- Insulates one coil side from the steel of its slot in a servo motor's stator.
- Slot, measured from the shaft's axis: radius 33.2 to 45.5, 6.0 wide at the inner end and 10.4 at the outer, with 1.5 mm corner radii at the bottom. The stack is 90 long.
- The slot holds 40 wires of 1.18 mm, wound in place under tension and bent over the stack's ends.
- A separate cap closes the slot's inner end; its legs lie inside the liner for 3.5 mm.
- Supply 272 V; winding at about 115 °C; varnished after winding.
- 18 per motor, 54,000 a year.

Every tenth of film takes room from copper. The slot has about 100 mm² and the wires fill 44 of it. A film 0.3 thick takes some 10 mm²; 0.5 would take 17. So the liner is 0.3 mm NMN laminate, PET film between aramid papers, die-cut flat and folded hot into a U.

It follows the slot's walls and bottom, with 1.2 mm inside the folds to match the 1.5 mm corners. The legs run up to the slot's inner end at radius 33.2, so the cap's legs have the whole 3.5 mm to lap.

The length is 96: 3 mm stand out at each end, where the wires bend over the edge of the steel. The laminate is class F, good for 155 °C against the winding's 115 °C; a heat run of the wound stator must confirm it.

The part in FreeCAD (millimetres):

```python
"""Slot liner."""

from math import cos, radians, tan

import FreeCAD as App
import Part
from FreeCAD import Vector

FINS_Z = 100
REAR_Z = 190
FINS_L = REAR_Z - FINS_Z
SLOTS = 18
TOOTH_W = 5.6
SLOT_FROM = 33.2
SLOT_TO = 45.5
SLOT_R = 1.5
FILM_T = 0.3
LINER_OVER = 3


def slope(angle):
    return tan(radians(angle))


def slot_half_width(radius, inset=0):
    """Half the width of a slot between parallel teeth, at that distance from the axis."""
    return radius * slope(180 / SLOTS) - (TOOTH_W / 2 + inset) / cos(radians(180 / SLOTS))


def slot_prism(start, length, inset=0):
    """The slot on the x axis, from start out to its rounded bottom, drawn in by inset."""
    bottom = SLOT_TO - inset
    near, far = slot_half_width(start, inset), slot_half_width(bottom, inset)
    points = [
        Vector(start, -near, 0),
        Vector(bottom, -far, 0),
        Vector(bottom, far, 0),
        Vector(start, near, 0),
    ]
    prism = Part.Face(Part.makePolygon(points + points[:1])).extrude(Vector(0, 0, length))
    # the two long edges at the slot bottom
    corners = [
        e for e in prism.Edges
        if abs(e.CenterOfMass.x - bottom) < 1e-4 and abs(e.CenterOfMass.z - length / 2) < 1e-4
    ]
    return prism.makeFillet(SLOT_R - inset, corners)


length = FINS_L + 2 * LINER_OVER
liner = slot_prism(SLOT_FROM, length).cut(slot_prism(SLOT_FROM - 1, length, FILM_T))

result = liner
Part.show(result)
```
